- Purpose: keep a steel lever in the middle of a circuit breaker mechanism, so that it can't slide along its pivot pin.
- Two levers, the cradle and the latch, each have one sleeve on either side: 240,000 a year.
- The pin is 4 mm thick. The lever may turn against the sleeve's end.
- Space along the pin: 16.5 mm, from the lever's face to the side plate. The plate's pin hole is 4.1 mm.
- Beside the cradle's pin, about halfway along the sleeve, a coil spring comes within 3.4 mm of the pin's axis.
- Load: only light side thrust; the pin carries the lever's forces.
- The switch contacts arc nearby, so the material must be flame retardant.

Only side thrust reaches the sleeve, so a plain moulded tube in flame-retardant PA6-GF30 is enough.

- **Length.** 16.4 mm leaves 0.1 mm of play in the 16.5 mm space: the lever turns freely but stays in line.
- **Bore.** It is 4.2 mm at one end and 4.5 mm at the other. That is about 0.5° of draft, so the core pulls out, and the narrow end still clears the 4 mm pin.
- **Outside.** It tapers from 6.6 to 6.3 mm. Halfway along, the radius is about 3.2 mm, which passes the spring by nearly 0.2 mm while the sleeve is centred on the pin. The bore there is about 4.35 mm, so the sleeve can shift by nearly 0.2 mm too and just touch the spring. It is loose on the pin and carries only thrust along it, so the spring simply pushes it back.
- **Ends.** The walls are 1.2 and 0.9 mm, and both ends are wider than the plate's 4.1 mm hole. The sleeve therefore works either way round, and one moulding serves all four places.

The part in OpenSCAD (millimetres):

```openscad
// Spacer sleeve.

$fn = 96;

LEVER_T = 2;
PLATE_X = 17.5;

SLEEVE_L = PLATE_X - LEVER_T / 2 - 0.1;
profile = [[2.1, 0], [3.3, 0], [3.15, SLEEVE_L], [2.25, SLEEVE_L]];

rotate_extrude()
    polygon(profile);
```
